This pinion drives the output gear of a mini servo and turns as one with the wheel that drives it. Heights are from that wheel's underside.

- Output gear: 34 teeth, module 0.3, 20 degrees, no profile shift, centre 6.75 mm away, face from 1.6 to 4.5 mm. The reduction is 3.4:1.
- The wheel is 1.3 mm thick. Its hole will be made to suit the pinion, and 0.11 N m passes between them.
- Both turn freely on a fixed, greased steel pin of 1.22 mm, at about 310 rpm.
- A fixed face lies above at 4.75 mm. Another gear ends 0.05 mm below the wheel.
- Worst case: the output stalls at 0.343 N m, in either direction.
- Quantity: 50,000 a year.

At stall the teeth carry 0.343 N m / 4.79 mm, the output gear's base radius, which is 72 N. That calls for steel: toughened 42CrMo4, turned and hobbed.

Ten teeth give 3.4:1. With 34 they would fit centres of 6.6 mm. A profile shift of +0.5 adds the missing 0.15 mm and thickens the roots. The root diameter becomes 2.55 mm, leaving 0.65 mm of steel over the bore. The bore is 1.25 mm, for 0.03 of play on the pin.

The teeth run the full 4.7 mm, which leaves 0.05 mm to the face above. Over the lowest 1.3 mm they are turned down from 3.84 to 3.2 mm. These stubs key into the wheel's hole, so the torque does not hang on friction, and one hobbing pass cuts both. The step above them seats the wheel square, and a 0.15 mm chamfer leads it on.

CAD program (CadQuery, mm):

```python
"""Third pinion."""

import math
import cadquery as cq

DECK_TOP = 18.6
MODULE = 0.3  # the output gear's
PRESSURE_ANGLE, BACKLASH, ROOT_R = 20, 0.01, 0.09
PINION_TEETH = 10
PINION_SHIFT = 0.5
PINION_D = 3.84
WHEEL_FACE, OUTPUT_FACE = {1: 0.6, 2: 0.8, 3: 1.3}, 2.9
WHEEL_GAP = {1: 0.45, 2: 0.5, 3: 0.3}  # above each wheel; 0.15 or more is left with all floats and tilts taken up
CASE_GAP = 0.2
GREASE_GAP = 0.05
WHEEL_Z = {n: DECK_TOP + CASE_GAP + sum(WHEEL_FACE[k] + WHEEL_GAP[k] for k in range(1, n)) for n in WHEEL_FACE}
OUTPUT_Z = WHEEL_Z[3] + WHEEL_FACE[3] + WHEEL_GAP[3]
PIN_BOSS_UNDER = OUTPUT_Z + OUTPUT_FACE + CASE_GAP + GREASE_GAP
PINION_LENGTH = {n: above - GREASE_GAP - WHEEL_Z[n] for n, above in ((1, WHEEL_Z[3]), (2, OUTPUT_Z), (3, PIN_BOSS_UNDER))}
PINION_BORE = {1: 1.25, 2: 1.6, 3: 1.25}
STUB_D = 3.2
CHAMFER = 0.15


def polar(radius, angle):
    return radius * math.cos(angle), radius * math.sin(angle)


def gear_outline(teeth, shift, tip_d, backlash=BACKLASH):
    """Involute spur gear, with a tooth on +X."""
    pressure, pitch_r = math.radians(PRESSURE_ANGLE), MODULE * teeth / 2
    base_r, root_r, tip_r = pitch_r * math.cos(pressure), pitch_r - MODULE * (1.25 - shift), tip_d / 2
    thickness = MODULE * (math.pi / 2 + 2 * shift * math.tan(pressure)) - backlash

    def half_tooth(radius):
        roll = math.acos(min(base_r / radius, 1))
        return thickness / (2 * pitch_r) + math.tan(pressure) - pressure - math.tan(roll) + roll

    fillet_top = root_r + ROOT_R
    start_r = max(base_r, fillet_top)
    radii = [start_r + (tip_r - start_r) * (k / 4) ** 1.5 for k in range(5)]
    step, neck = 2 * math.pi / teeth, half_tooth(fillet_top)
    foot = neck + ROOT_R / root_r
    gear = cq.Workplane("XY").moveTo(*polar(root_r, -foot))
    for middle in (k * step for k in range(teeth)):
        rising = [polar(r, middle - half_tooth(r)) for r in radii]
        falling = [polar(r, middle + half_tooth(r)) for r in reversed(radii)]
        gear = gear.radiusArc(polar(fillet_top, middle - neck), ROOT_R)
        if fillet_top < base_r:
            gear = gear.lineTo(*rising[0])
        gear = (
            gear.spline(rising[1:], includeCurrent=True)
            .threePointArc(polar(tip_r, middle), falling[0])
            .spline(falling[1:], includeCurrent=True)
        )
        if fillet_top < base_r:
            gear = gear.lineTo(*polar(fillet_top, middle + neck))
        gear = gear.radiusArc(polar(root_r, middle + foot), ROOT_R).threePointArc(
            polar(root_r, middle + step / 2), polar(root_r, middle + step - foot)
        )
    return gear.close()


def pinion_profile(stage):
    """The turned outside of a pinion from its lower end up, as radius and height. The teeth are stubs where the wheel sits."""
    return [(STUB_D / 2 - CHAMFER, 0), (STUB_D / 2, CHAMFER), (STUB_D / 2, WHEEL_FACE[stage]),
            (PINION_D / 2, WHEEL_FACE[stage]), (PINION_D / 2, PINION_LENGTH[stage])]


stage = 3

profile = pinion_profile(stage)
bore_r = PINION_BORE[stage] / 2
teeth = gear_outline(PINION_TEETH, PINION_SHIFT, PINION_D + BACKLASH).extrude(PINION_LENGTH[stage])

result = (
    cq.Workplane("XZ")
    .polyline([(bore_r, profile[0][1]), *profile, (bore_r, profile[-1][1])])
    .close()
    .revolve(360, (0, 0, 0), (0, 1, 0))
    .intersect(teeth)
)
```
